A console has three bays of control panels in a front that leans back 25° from the vertical. This part is the surround of all three.

The datum is the knee, the level edge where the front begins to lean.

- Bay centres lie at 0 and ±513 mm. Each bay takes five rack units of 44.45 mm, starting 25 mm up the slope.
- The panels are 482.6 mm wide and 3 mm thick, and must lie flush with the surround.
- They screw to steel rails, 25 × 5 × 240 mm, behind the surround. The hole lines are 232.5 mm to each side of a bay's centre.
- The front posts' inner faces are at ±782 mm.
- A steel cross rail has its front face 25 mm behind the knee and its underside 64 mm below it.
- The deck's lip hangs 8 mm in front of the slope, from 275 mm upwards, and must hide the upper edge.
- Each bay carries up to 10 kg.
- 20 a year.

One sheet across all three bays keeps the panels in one plane. It is S235, 3 mm thick, laser cut and bent, and 1564 mm long to fit between the posts.

The thickness makes the panels flush: the rails are welded to the back of the sheet, so a 3 mm panel on them ends level with its front.

Each window is 484.6 × 223.25 mm, which leaves about 1 mm round the panels. Strips of 28 mm remain between windows. The rails lap nearly 8 mm behind them and stand 17 mm into the window, where the panel's screws are.

At the knee the sheet bends to the vertical and runs down 64 mm. There it folds back 25 mm to meet the cross rail, where it is welded. These two bends stiffen the long lower edge.

Up the slope the sheet is 308 mm long, so its plain upper edge ends 33 mm behind the start of the deck's lip.

The part in FreeCAD (millimetres):

```python
"""Slope face."""

import math
import FreeCAD as App
import Part
from FreeCAD import Vector

UNIT = 44.45
RACK_W = 482.6
PANEL_T = 3
BAY = 513
BAR_W = 25
INNER_X = 1.5 * BAY + BAR_W / 2
SLOPE = 25
KNEE_Z = 610
SIN, COS = math.sin(math.radians(SLOPE)), math.cos(math.radians(SLOPE))
SLOPE_START, SLOPE_END, SLOPE_UNITS = 25, 308, 5  # along the slope, from the knee
RACK_Y = 25
KNEE_RAIL_Z = 546


def folded(points, t, x0, x1, bend=1):
    """A sheet bent at the points with an inside radius of so many thicknesses; the metal lies to the left of the line."""
    line = [Vector(x0, y, z) for y, z in points]
    ways = [(b - a).normalize() for a, b in zip(line, line[1:])]
    lefts = [Vector(0, -w.z, w.y) for w in ways]
    other = [p + (a + b) * (t / (1 + a.dot(b))) for p, a, b in zip(line, lefts[:1] + lefts, lefts + lefts[-1:])]
    section = Part.Face(Part.makePolygon(line + other[::-1] + line[:1]))
    sheet = section.extrude(Vector(x1 - x0, 0, 0))
    for p, q, a, b in zip(line[1:], other[1:], ways, ways[1:]):
        inner, outer = (q, p) if a.cross(b).x > 0 else (p, q)
        for corner, radius in ((inner, bend * t), (outer, (bend + 1) * t)):
            middle = corner + Vector((x1 - x0) / 2, 0, 0)
            edges = [e for e in sheet.Edges if (e.CenterOfMass - middle).Length < 0.001]
            sheet = sheet.makeFillet(radius, edges)
    return sheet


def on_slope(s):
    """y and z of a place s up the slope from the knee."""
    return s * SIN, s * COS


def rack_place(bay, top, units):
    """The middle of a panel's front face."""
    y, z = on_slope(SLOPE_START + (SLOPE_UNITS - top - units / 2) * UNIT)
    return App.Placement(Vector(bay * BAY, y, z), App.Rotation(Vector(1, 0, 0), 90 - SLOPE))


low = KNEE_RAIL_Z - KNEE_Z
face = folded([(SLOPE_END * SIN, SLOPE_END * COS), (0, 0), (0, low), (RACK_Y, low)], PANEL_T, -INNER_X, INNER_X)

width, height, depth = RACK_W + 2, SLOPE_UNITS * UNIT + 1, 4 * PANEL_T
window = Part.makeBox(width, height, depth, Vector(-width / 2, -height / 2, -depth / 2))
for bay in (-1, 0, 1):
    face = face.cut(window.transformed(rack_place(bay, 0, SLOPE_UNITS).toMatrix()))

result = face
Part.show(result)
```
